A lift-off hood needs its middle band, the one that wraps round the nose above the air intake. Datum: x from the middle, y rearward from the steering axes, z from the ground; both sides are alike.

The upper edge is a crease, shared with the panel above, through (342, −603, 1,188), (505, −420, 1,214) and (550, −243, 1,250). The faces fall from there toward (368, −439, 850) and (419, −378, 850). The rear edge, seen from the side, is the line from (−332, 850) to (−243, 1,250). The hood's lower half joins at z 1,140, at the two rear ends only.

An oil cooler behind the front reaches from z 1,002 to 1,130 and must breathe freely. A mesh will lie behind the opening. One person lifts the whole hood. It stands in sun, rain and dust. Thirty a year.

The hood is lifted off by hand, so I use aluminium 5052 of 2 mm, which forms without cracking and welds well. The band is laser-cut as one strip and rolled over its five faces with a radius of 45 mm, so there is no seam across the nose.

Its lower edge is also the upper edge of the intake. At the front it lies at about z 1,139, just above the cooler, and from there it rises toward the rear. That leaves a band some 50 mm high at the front, and the crease on its upper side stiffens it.

At the rear the band turns down into two short stiles, about 40 mm wide where they meet the lower half at z 1,140. The butt welds are short there and can be ground flush. Making the hood in two halves round the opening also avoids cutting one large blank with most of its middle thrown away.

The model, in CadQuery:

```python
"""Hood waist."""

import math
import cadquery as cq

COVER = 2
DECK_Z = 1350
CREASE = [(342, -603, 1188), (505, -420, 1214), (550, -243, 1250)]      # the hood's waist, front to rear
HOOD_FOOT = [(368, -439, 850), (419, -378, 850)]
HOOD_BROW = [(312, -553, 1287), (470, -410, 1311)]
HOOD_WINDOW = [(-640, 1130), (-405, 1166), (-296, 1183), (-366, 909), (-421, 909), (-464, 1002), (-640, 1000)]
HOOD_SEAM = [(-700, 1060), (-380, 1060), (-340, 1140), (-100, 1140)]      # butt weld across the window's stiles, ground flush
HOOD_END = [(-332, 850), (-154, 1650)]      # a straight line through the rear end of the crease


def plane_through(a, b, c):
    """The plane through three points of the hood, with its normal outward and its x level."""
    a, b, c = cq.Vector(a), cq.Vector(b), cq.Vector(c)
    normal = (b - a).cross(c - a).normalized()
    normal = normal * math.copysign(1, normal.dot(a - cq.Vector(0, -250, 1100)))
    return cq.Plane(a, cq.Vector(0, 0, 1).cross(normal), normal)


def other_side(p):
    return (-p[0], *p[1:])


def facets(points):
    """The planes from the crease to two points: the front, then both sides from front to rear."""
    planes = [plane_through(CREASE[0], other_side(CREASE[0]), points[0])]
    for corners in ((*CREASE[:2], points[0]), (*CREASE[1:], points[1])):
        planes.append(plane_through(*corners))
        planes.append(plane_through(*map(other_side, corners)))
    return planes


def wedge(planes, z, radius):
    """What lies behind all the planes between two heights, rounded where they meet."""
    body = cq.Workplane("XY", origin=(-1200, -1300, z[0])).box(2400, 1200, z[1] - z[0], centered=False)
    for plane in planes:
        body = body.intersect(cq.Workplane(plane).rect(8000, 8000).extrude(-4000))

    def on_two(edge):
        return sum(abs((edge.Center() - p.origin).dot(p.zDir)) < 0.01 for p in planes) == 2

    return body.edges().filter(on_two).fillet(radius)


def prism(points):
    """An outline seen from the side, right across the hood."""
    return cq.Workplane("YZ", origin=(-1500, 0, 0)).polyline(points).close().extrude(3000)


lower_wedge = wedge(facets(HOOD_FOOT), (HOOD_FOOT[0][2] - 10, DECK_Z + 20), 45)
upper_wedge = wedge(facets(HOOD_BROW), (1100, DECK_Z + 20), 6)

hood_side = prism([(-700, HOOD_END[0][1]), *HOOD_END, (-700, HOOD_END[1][1])])
half = prism([*HOOD_SEAM, (HOOD_SEAM[-1][0], DECK_Z), (HOOD_SEAM[0][0], DECK_Z)])
window = (
    prism(HOOD_WINDOW)
    .edges(cq.selectors.NearestToPointSelector((0, *HOOD_WINDOW[2])))
    .fillet(18)
)
waist = upper_wedge.intersect(hood_side).intersect(half).cut(window).val()

# The faces of the lower wedge that look outward and forward
skin = [
    piece
    for face in lower_wedge.faces().vals()
    if max(abs(v) for v in face.normalAt().toTuple()) < 0.9999
    for piece in face.intersect(waist).Faces()
]

# Sheet with square-cut edges on the outside of the skin
sheet = [face.thicken(math.copysign(COVER, -face.normalAt().y)) for face in skin]

result = cq.Workplane("XY").newObject(sheet).combine(tol=1e-4)
```
